A gearmotor drives a carriage of about 9 kg along a steel rack of module 1, 10 mm high, with 45 N at most and at up to 0.8 m/s. Design the pinion on its shaft. The shaft is 6 mm thick with a flat 0.5 mm deep, its axis 10 mm from the rack's pitch line; it points down and ends 3 mm above the plane of the rack's underside. The motor's mount is 20 mm above that plane. The pinion must come off with a hexagon key while the rack stays in place. Two go into each machine, 300 a year.

The 10 mm from axis to pitch line fixes 20 teeth at module 1, enough to avoid undercut at 20 degrees. At 0.8 m/s it turns 800 / 62.8 = 12.7 times a second.

Tooth stress is low: the pinion runs 1 mm above the rack's underside, so 9 mm of its width is in mesh, and 45 / (9 x 1 x 0.32) = 16 MPa. So brass C360 serves. It turns and hobs quickly, runs well on steel, and puts the wear on the small part that is easy to change instead of on the long rack.

The teeth are 10 mm wide, like the rack. A hub of 16 x 7 mm stands on their upper side, 17 mm in all, which fits under the mount. Its M4 set screw lies 3.5 mm above the teeth, so the key reaches it over the rack, and it bears on the shaft's flat. The bore is reamed to 6 mm so that the teeth run true.

The part in build123d (millimetres):

```python
"""X pinion."""

import math
from functools import cache
from build123d import *

RIGHT = (1, 0, 0)
DOWN = (0, 0, -1)
UP = (0, 0, 1)
BOTH = (-1, 1)
CUT = Mode.SUBTRACT
X_MODULE = 1
X_TEETH = 20
RACK_H = 10


def plane(way, level):
    """A sketch plane across that way: its points are (y, z), (x, z) or (x, y)."""
    return Plane.YZ.offset(level) if way[0] else Plane.XZ.offset(-level) if way[1] else Plane.XY.offset(level)


def on(way, level, points):
    """Places at points of that plane, whose z looks the way given."""
    flat = plane(way, level)
    return [Plane(flat.from_local_coords(p), flat.x_dir, way).location for p in points]


def bosses(places, d, height):
    with Locations(*places):
        Cylinder(d / 2, height, align=(Align.CENTER, Align.CENTER, Align.MIN))


def holes(places, d, depth):
    with Locations(*places):
        Cylinder(d / 2, depth, align=(Align.CENTER, Align.CENTER, Align.MAX), mode=CUT)


BACKLASH = 0.08  # in modules


def gear(module, teeth, span):
    """Involute teeth of 20 degrees about z, one of them on +x."""
    pitch, angle = module * teeth / 2, math.radians(20)
    base, tip, root = pitch * math.cos(angle), pitch + module, pitch - 1.25 * module
    start = max(base, root)

    def flank(r, middle, side):
        roll = math.acos(min(base / r, 1))
        turn = middle + side * ((math.pi / 2 - BACKLASH) / teeth + math.tan(angle) - angle - math.tan(roll) + roll)
        return r * math.cos(turn), r * math.sin(turn)

    with BuildSketch(Plane.XY.offset(span[0])) as sketch:
        with BuildLine():
            for k in range(teeth):
                middle, after = (2 * math.pi * n / teeth for n in (k, k + 1))
                for side in BOTH:
                    ThreePointArc(*(flank(r, middle, side) for r in (start, (start + tip) / 2, tip)))
                    if root < start:
                        Line(flank(root, middle, side), flank(start, middle, side))
                Line(flank(tip, middle, -1), flank(tip, middle, 1))
                Line(flank(root, middle, 1), flank(root, after, -1))
        make_face()
    extrude(sketch.sketch, span[1] - span[0])


ORIGIN = [(0, 0)]


@cache
def make_x_pinion():
    with BuildPart() as pinion:
        gear(X_MODULE, X_TEETH, (0, RACK_H))
        bosses(on(UP, RACK_H, ORIGIN), 16, 7)
        holes(on(DOWN, 0, ORIGIN), 6, RACK_H + 7)
        holes(on(RIGHT, 8, [(0, RACK_H + 3.5)]), 4, 8)
    return pinion.part


result = make_x_pinion()
```
